The sloping control panel of a laboratory heater needs a wipeable face that also carries the display's window. Sizes are in mm from the panel's origin, x across and y up the slope.

- The flat face runs from y = -32.4 up to 18.6 at the middle; the upper limit curves up to 24 at x = ±70.
- Display opening: 61 x 18.5 at (-24.5, 0). A clear pane of 65 x 22.5 x 1 lies sunk behind it and has to be held.
- Three moving keys, 8.4 across, at x = -44.5, -24.5 and -4.5, y = -22.5; their holes in the panel are 9.1.
- A 3 mm lamp at (18, 0).
- The switch's rubber boot, 29 x 25.5 with 2.5 corners, at (43, 0).
- Wiped daily with 70% ethanol.

I use 0.25 mm polyester film with adhesive behind it. Polyester stands ethanol, and a film this thin can lie in a shallow recess with no edge to catch a cloth.

The outline follows the face: 140 mm wide at the top and 127 mm at the bottom, with bowed edges and 8 mm corners. The upper edge dips to y = 18.5 at the middle, where the flat ends.

The display opening is cut right through at 61 x 18.5 mm. The pane is 2 mm larger on every side, so it bonds to the film's back along that margin, and nothing printed or glued lies in view.

The key holes are 9.1 mm, like those in the panel, so the keys do not rub. The boot gets 0.3 mm all round, and the lamp's hole is 3.1 mm. Everything is one flat outline for a steel-rule die.

CAD program (CadQuery, mm):

```python
"""Overlay."""

import cadquery as cq

FILM = 0.25
DISPLAY_X, WINDOW = -24.5, (61, 18.5)
KEYS = [(DISPLAY_X + 20 * k, -22.5) for k in (-1, 0, 1)]
KEY_D = 8.4
LAMP = (18, 0)
LAMP_D = 3
SWITCH = (43, 0)
SWITCH_RIM = (24, 21, 2)
BOOT = (SWITCH_RIM[0] + 5, SWITCH_RIM[1] + 4.5)


def overlay_outline():
    top, upper, side, lower, bottom = (0, 18.5), (70, 21), (68, -4), (63.5, -27.5), (0, -31.5)
    upper_left, side_left, lower_left = [(-x, y) for x, y in (upper, side, lower)]
    return (
        cq.Sketch()
        .arc(upper, side, lower)
        .arc(lower, bottom, lower_left)
        .arc(lower_left, side_left, upper_left)
        .arc(upper_left, top, upper)
        .assemble()
        .vertices()
        .fillet(8)
        .reset()
    )


def rounded_window(center, width, height, radius):
    return (
        cq.Workplane("XY")
        .center(*center)
        .rect(width, height)
        .extrude(FILM)
        .edges("|Z")
        .fillet(radius)
    )


overlay = (
    cq.Workplane("XY")
    .placeSketch(overlay_outline())
    .extrude(FILM)
    .cut(rounded_window((DISPLAY_X, 0), *WINDOW, 1.5))
    .cut(rounded_window(SWITCH, BOOT[0] + 0.6, BOOT[1] + 0.6, 2.8))
    .cut(cq.Workplane("XY").pushPoints(KEYS).circle(KEY_D / 2 + 0.35).extrude(FILM))
    .cut(cq.Workplane("XY").pushPoints([LAMP]).circle((LAMP_D + 0.1) / 2).extrude(FILM))
)

result = overlay
```
